In a self-adjusting prosthetic socket, a nylon wall panel has to tilt on a steel rod of 4.95 mm diameter, held between two links whose inner faces are 14.2 mm apart. Design the piece that joins panel to rod: taken from the rod's axis, a flat seat can be cut in the panel's back 5.3 mm toward the limb, and on the other side the drive's bearing boss comes to 4.0 mm at the end of the normal stroke. The piece must meet that boss as a stop 0.4 mm later, with about 100 N; the limb pushes with up to 410 N toward the boss and drags with 100 N along the panel, sweat is present, and 36 pieces are needed a year.

The stop fixes the eye. It has to touch the boss when the rod is 3.6 mm away, so its outer radius is 3.6 mm. With a 5 mm bore that leaves a wall of only 1.1 mm, which is why I use 7075 and not the panel's nylon. The anodising is for the sweat.

The piece is 14 mm wide, which gives 0.1 mm of play to each link and spreads the limb's push: 410 / (5 x 14) = 5.9 MPa on the rod.

Toward the panel the eye runs into a foot 20 mm long and 2 mm thick, glued into a pocket. Its face lies 5.2 mm from the rod's axis, which leaves 0.1 mm for the glue. The push only presses the foot into its seat. The drag shears the glue with 100 / (14 x 20) = 0.36 MPa, so no screw is needed through the wall next to the limb. The whole shape is one profile of constant width, milled from one side, and its 3.1 mm inside radii suit a 6 mm cutter.

The part in CadQuery (millimetres):

```python
"""Panel mount."""

import cadquery as cq

FLUSH = 13.5  # from the drive's screw, where MOUNT_BASE is measured from too, to the rod with the panel flush in the wall
NUT_W = 14
ROD_D = 5
MOUNT_L, MOUNT_R, MOUNT_BASE, MOUNT_T = 20, 3.6, -18.7, 2  # the foot's length, the eye's radius, the foot's glued face and its thickness; the eye meets the drive's boss 0.4 beyond the normal stroke, as a stop


def mount_blank():
    """The mount seen along its rod, which is the origin; the panel lies toward -x."""
    base = MOUNT_BASE + FLUSH
    top = base + MOUNT_T
    return (
        cq.Workplane("XY")
        .moveTo(0, -MOUNT_R)
        .threePointArc((MOUNT_R, 0), (0, MOUNT_R))
        .lineTo(top, MOUNT_R)
        .lineTo(top, MOUNT_L / 2)
        .lineTo(base, MOUNT_L / 2)
        .lineTo(base, -MOUNT_L / 2)
        .lineTo(top, -MOUNT_L / 2)
        .lineTo(top, -MOUNT_R)
        .close()
    )


top = MOUNT_BASE + FLUSH + MOUNT_T
mount = (
    mount_blank()
    .moveTo(0, 0)
    .circle(ROD_D / 2)
    .extrude(NUT_W / 2, both=True)
    .edges(cq.selectors.BoxSelector((top - 0.01, 1 - MOUNT_L / 2, -1), (top + 0.01, MOUNT_L / 2 - 1, 1)))
    .fillet(3.1)
)

result = mount
```
